- Carries the handle's torque across a switch box to a lever that works the padlock flag. The blades' crossbar turns freely on it.
- Datum: the handle end, in mm along the axis.
- Driving disc from 0 to 6 and lever from 186.1 to 192.1, each with a 9.2 mm square hole. The squares are in line.
- Bearings, each 2 mm of steel plate: 12.2 mm bores at 6.3 and 32.3, an 8.2 mm bore at 198.7.
- Two spring-loaded cams with 12.2 mm bores run beside the first two bearings and press with up to 525 N together.
- Crossbar from 34.6 to 185.5, with a 12.2 mm square bore.
- Loose nylon sleeve from 192.4 to 198.4, with an 8.4 mm bore. It keeps the lever on its square.
- The driving disc is put on the axle first. The two go in last, from the handle's side, the axle passing through all the rest.
- With the flag padlocked, 150 N on the handle puts 19.8 Nm through the whole length. The blades start to move after 26 degrees of handle travel, so little may be lost in twist.
- Indoors, dry, greased. 1,000 a year.

A locked handle twists this shaft from end to end, so stiffness and the two squares decide it.

- **Diameter:** at 12 mm, 19.8 Nm over 180 mm twists it by 1.3 degrees. At 8 mm it would be 6.4 degrees, a quarter of the 26 allowed before the blades move.
- **Squares:** 9 mm across flats and 6 long, one at each end of the 12 mm length. The torque gives 19,800 / (0.208 x 9³) = 131 MPa there. With 0.2 mm of play the load sits near the corners, so the steel is 42CrMo4, quenched and tempered, to keep the flats from bruising.
- **Corners:** a 9 mm square measures 12.7 across its corners. They are cut back to the 12 mm circle, so the far square passes the 12.2 mm bores on the way in.
- **Far end:** an 8 mm journal with a 0.5 mm chamfer. It passes through the lever's square and finds the last bearing. Overall length is 202.7 mm.

The journal is turned, the squares are milled, and zinc follows hardening.

CAD program (CadQuery, mm):

```python
"""Axle."""

import cadquery as cq

SHEET = 1.5
PLATE = 2
THICK = 6
PLAY = 0.3
HALF = 114
NEAR_IN = SHEET - HALF
HUB_L = 8
HUB_GAP = 0.5
AXLE_D = 12
AXLE_SQUARE = 9
AXLE_END = 8
HUB_Y = NEAR_IN + HUB_GAP + HUB_L  # each plate on the axle is placed by its far face
POLE_PITCH = 35
BLADE_T = 3
POLES = [-46 + k * POLE_PITCH for k in range(4)]  # the fourth is the solid neutral
FAR_SPACER = 56
AXLE_SLEEVE = (14, 8.4, 6)
ARM_Y = POLES[2] + BLADE_T / 2 + FAR_SPACER + 2 * PLAY + THICK
FAR_Y = ARM_Y + AXLE_SLEEVE[2] + 2 * PLAY + PLATE

length = ARM_Y - HUB_Y
result = (
    cq.Workplane("XY")
    .rect(AXLE_SQUARE, AXLE_SQUARE)
    .extrude(length)
    .intersect(cq.Workplane("XY").circle(AXLE_D / 2).extrude(length))
    .union(
        cq.Workplane("XY", origin=(0, 0, THICK))
        .circle(AXLE_D / 2)
        .extrude(length - 2 * THICK)
    )
    .union(cq.Workplane("XY").circle(AXLE_END / 2).extrude(FAR_Y + 2 - HUB_Y))
    .faces(">Z")
    .edges()
    .chamfer(0.5)
)
```
